Ahead of a boat's underwater motor, a shaft end and its collar stick out into the flow. They need a smooth cover that comes off for service.

- Motor pod: 48 mm across. Its front face carries a spigot 45.2 mm in diameter and 2 mm long.
- Two M3 threads, 7.5 mm deep, in lugs 7 mm across that are flush with the spigot's end, opposite each other at radius 18.5.
- Shaft and collar turn at 6,000 rpm. They are 14 mm across and reach 11 mm ahead of the spigot's end.
- A water-lubricated bearing sits behind the collar, so water must get in.
- Flow up to 5 m/s from ahead, with weed. Nothing limits the length.
- Removal with one hand tool, without touching the motor's cable.
- Needed: 600 a year, all alike.

Flow at 5 m/s presses with only about 23 N on a 48 mm face, so this is a thin shell. Its double curve, screw seats and spigot fit all come out of one mould, and 600 identical pieces a year keep that mould in use. PA6 with 30% glass stays stiff enough when wet.

The wall is 2.5 mm, and 1.25 mm where the skirt laps the spigot. From the pod's 48 mm the outline runs about 37 mm forward in a smooth arc to a tip of 14 mm radius, which gives weed little to hang on. The skirt slips over the spigot with at least 0.1 mm all round.

Two inner bosses bear on the pod's lugs, so the screws clamp solid material and not the thin skirt. Their heads sit in pockets 7 mm wide. Walls have 1.5 degrees of draft. The gate is at the tip, where a 2.5 mm hole is drilled afterwards: it removes the gate mark and lets water through to the bearing. Alone, it would miss that need: the ledge inside the skirt seats on the spigot all round, and the air inside would have no way out. Even at 5 m/s the flow's 13 kPa squeezes that air by only about a tenth. So four 3 mm vent holes are drilled through the side too, 5 mm from the rim and at 45 degrees to the line of the screws, clear of their pockets. However the pod is turned, one of them lies within 45 degrees of its top, where the air leaves as water comes in lower down.

CAD program (CadQuery, mm):

```python
"""Nose cone. A flooded fairing. Two screws take it off, and shaft and collar then lie open.

z = 0 is the skirt's rim, and the tip points to -z. The end of the pod's spigot lies at z = -1.8.
"""

import math
import cadquery as cq

CLEAR = {3: 3.4, 4: 4.5, 5: 5.5}  # clearance holes, ISO 273 medium
DRAFT = 1.5  # of moulded pieces
POD_R = 24
LUG_R = 3.5
PILOT_R = 22.6
PILOT_L = 2
NOSE_SCREW_R = 18.5
NOSE_SEAT = 8
NOSE_L = 38
NOSE_STRAIGHT = 6
NOSE_SKIRT = PILOT_L - 0.2
CONE_WALL = 2.5
NOSE_POCKET = 7
NOSE_FLOOD = 2.5
NOSE_VENT = 3
NOSE_VENT_Z = -5


def slope(degrees):
    return math.tan(math.radians(degrees))


def polar(radius, angles):
    return [(radius * math.cos(math.radians(a)), radius * math.sin(math.radians(a))) for a in angles]


NOSE_SCREWS = polar(NOSE_SCREW_R, (0, 180))


def cones(bottom, top, height, z, points):
    """Upright cones that hang down from the height z."""
    cone = cq.Solid.makeCone(bottom, top, height)
    return cq.Workplane("XY", origin=(0, 0, z - height)).pushPoints(points).eachpoint(cone, True)


def ogive(radius, straight, length, tip):
    """A drafted cylinder on z = 0 that runs out in an arc to a round tip."""
    neck = radius - straight * slope(DRAFT)
    # the arc leaves the neck along the draft and aims at (0, length)
    draft = math.radians(DRAFT)
    rise = length - straight
    arc_r = (neck**2 + rise**2) / (2 * (neck * math.cos(draft) - rise * math.sin(draft)))
    arc_x = neck - arc_r * math.cos(draft)
    arc_z = straight - arc_r * math.sin(draft)
    # the tip's ball sits on the axis and touches the arc from within
    tip_z = arc_z + math.sqrt((arc_r - tip) ** 2 - arc_x**2)
    reach = arc_r / (arc_r - tip)
    touch = (arc_x - arc_x * reach, arc_z + (tip_z - arc_z) * reach)
    return (
        cq.Workplane("YZ")
        .lineTo(radius, 0)
        .lineTo(neck, straight)
        .tangentArcPoint(touch, relative=False)
        .tangentArcPoint((0, tip_z + tip), relative=False)
        .close()
        .revolve(360, (0, 0), (0, 1))
    )


def nose_body(inset):
    """All that lies within the nose cone's outer or inner skin, with a pocket for each screw's head."""
    width = NOSE_POCKET + 2 * inset
    pockets = (
        cq.Workplane("XY", origin=(0, 0, inset - NOSE_SEAT))
        .pushPoints([(2 * x, y) for x, y in NOSE_SCREWS])
        .slot2D(2 * NOSE_SCREW_R + width, width)
        .extrude(-NOSE_L, taper=-DRAFT)
    )
    body = ogive(POD_R - inset, NOSE_STRAIGHT, NOSE_L - inset, 14 - inset)
    return body.rotate((0, 0, 0), (1, 0, 0), 180).cut(pockets)


def nose_screw_holes():
    return cones(CLEAR[3] / 2, CLEAR[3] / 2 + 0.1, NOSE_SEAT - NOSE_SKIRT, -NOSE_SKIRT, NOSE_SCREWS)


def nose_moulding():
    # the bosses bear on the pod's lugs
    bosses = cones(LUG_R + 0.3, LUG_R + 0.2, NOSE_SEAT - NOSE_SKIRT - 1, -NOSE_SKIRT, NOSE_SCREWS)
    return (
        nose_body(0)
        .cut(nose_body(CONE_WALL))
        .union(bosses)
        .cut(cones(PILOT_R + 0.1, PILOT_R + 0.15, NOSE_SKIRT, 0, [(0, 0)]))
        .cut(nose_screw_holes())
    )


nose = nose_moulding()

# at the tip, to let water in for the bearing
nose = nose.cut(cq.Workplane("XY").circle(NOSE_FLOOD / 2).extrude(-NOSE_L))

# through the side, to let the air out
vent = cq.Workplane("YZ", origin=(POD_R, 0, NOSE_VENT_Z)).circle(NOSE_VENT / 2).extrude(-2 * CONE_WALL)
for angle in (45, 135, 225, 315):
    nose = nose.cut(vent.rotate((0, 0, 0), (0, 0, 1), angle))

result = nose
```
